- Carries the rotor of a stepper motor and drives a coupling. Datum: the motor's mounting face, distances to the rear.
- Coupling: takes a 14 mm h7 shaft out to −37 mm, with a flat 25 mm long and 1 mm deep for its set screw.
- Two bearings, bore 17 mm, 12 mm wide, from 4.5 and 137.5 mm. Inner rings 24.4 mm across.
- Rotor segments from 21 to 133 mm, bore 22 mm, bonded on. Each has a tongue 3.9 mm wide that reaches in to 9.6 mm from the axis and sets its angle roughly. Combs in the tooth gaps centre and align the segments while the adhesive sets.
- Three ring magnets between the segments, magnetised along the axis. Their flux must not return through this part.
- Loads: 12 N m; 220 N sideways at −20 mm; 60 N along the axis.
- The motor's rear face is at 155 mm. 20,000 a year.

The magnets rule out ordinary steel, which would short-circuit them. Stainless 303 is not magnetic and turns well. It is strong enough: with the flat counted as a 13 mm round, 12 N m gives 28 MPa of shear. The side load gives 19 MPa of bending at the step behind the 14 mm end.

One 24 mm collar, from 16.5 to 21 mm, stops the front bearing on one side and the rotor on the other. Everything else goes on from the ends. The rotor seat is 21.95 mm, which leaves room for adhesive. Its rear end is the second bearing's shoulder. The journals are 17.01 mm for a press fit.

A groove 4 mm wide, its floor 9.3 mm from the axis, takes the tongues with 0.3 mm under their tips. Undercuts 2 mm wide let the grinding wheel run out at the shoulders, and centre holes carry the shaft for grinding.

The model, in build123d:

```python
"""Shaft. The flat faces -x, and the groove for the rotor sheets' tongues +x."""

import math
from build123d import *

FRONT_LENGTH = 17.5
STACK_LENGTH = 121  # the stator's sheets, between the motor's front and rear bells; within 0.3
REAR_LENGTH = 16.5
EDGE_BREAK = 0.3
LEAD_IN = 0.5
STACK_END = FRONT_LENGTH + STACK_LENGTH
BODY_LENGTH = STACK_END + REAR_LENGTH
BEARING_W = 12
FRONT_BEARING_AT = 4.5
REAR_BEARING_AT = 137.5
ROTOR_BORE = 22
ROTOR_AT = 21
KEY_W = 4
KEY_FLOOR = 9.3  # from the axis
SHAFT_D = 14  # h7, a metric shaft on the NEMA face, for a coupling or pulley
SHAFT_OUT = 37
FLAT_LENGTH = 25
FLAT_DEPTH = 1
CENTRE_D = 3.15  # 60 degree centre holes
JOURNAL_D = 17.01  # m5
JOURNAL_AT = 3.5
COLLAR_D = 24
ROTOR_SEAT_D = ROTOR_BORE - 0.05  # room for the adhesive
UNDERCUT_W = 2
UNDERCUT_DEPTH = 0.3
SHAFT_END = BODY_LENGTH - 0.5
COLLAR_AT = FRONT_BEARING_AT + BEARING_W


def revolved(profile):
    """A solid of revolution about z through points (radius, z)."""
    with BuildPart() as solid:
        with BuildSketch(Plane.XZ):
            Polygon(*profile, align=None)
        revolve(axis=Axis.Z)
    return solid.part


def shaft_profile():
    """(radius, z) from the tip to the rear end; z = 0 is the mounting face."""
    out, journal, collar, seat, c = SHAFT_D / 2, JOURNAL_D / 2, COLLAR_D / 2, ROTOR_SEAT_D / 2, LEAD_IN

    def undercut(r, z):
        return [(r, z), (r - UNDERCUT_DEPTH, z), (r - UNDERCUT_DEPTH, z + UNDERCUT_W), (r, z + UNDERCUT_W)]

    return [(out - c, -SHAFT_OUT), (out, c - SHAFT_OUT), (out, JOURNAL_AT), (journal - c, JOURNAL_AT), (journal, JOURNAL_AT + c),
            *undercut(journal, COLLAR_AT - UNDERCUT_W)[:3], (collar - c, COLLAR_AT), (collar, COLLAR_AT + c), (collar, ROTOR_AT),
            *undercut(seat, ROTOR_AT)[1:], (seat, REAR_BEARING_AT - EDGE_BREAK), (seat - EDGE_BREAK, REAR_BEARING_AT), *undercut(journal, REAR_BEARING_AT)[1:],
            (journal, SHAFT_END - c), (journal - c, SHAFT_END)]


centre = CENTRE_D / 2 / math.tan(math.radians(30))
blank = revolved([(0, centre - SHAFT_OUT), (CENTRE_D / 2, -SHAFT_OUT), *shaft_profile(), (CENTRE_D / 2, SHAFT_END), (0, SHAFT_END - centre)])
with BuildPart() as shaft:
    add(blank)
    with Locations((FLAT_DEPTH - SHAFT_D / 2, 0, -SHAFT_OUT)):
        Box(SHAFT_D, SHAFT_D, FLAT_LENGTH, align=(Align.MAX, Align.CENTER, Align.MIN), mode=Mode.SUBTRACT)
    with BuildSketch(Plane.YZ.offset(KEY_FLOOR)):
        with Locations((0, (ROTOR_AT + REAR_BEARING_AT) / 2)):
            SlotCenterToCenter(REAR_BEARING_AT - ROTOR_AT, KEY_W, rotation=90)
    extrude(amount=KEY_W, mode=Mode.SUBTRACT)

result = shaft.part
```
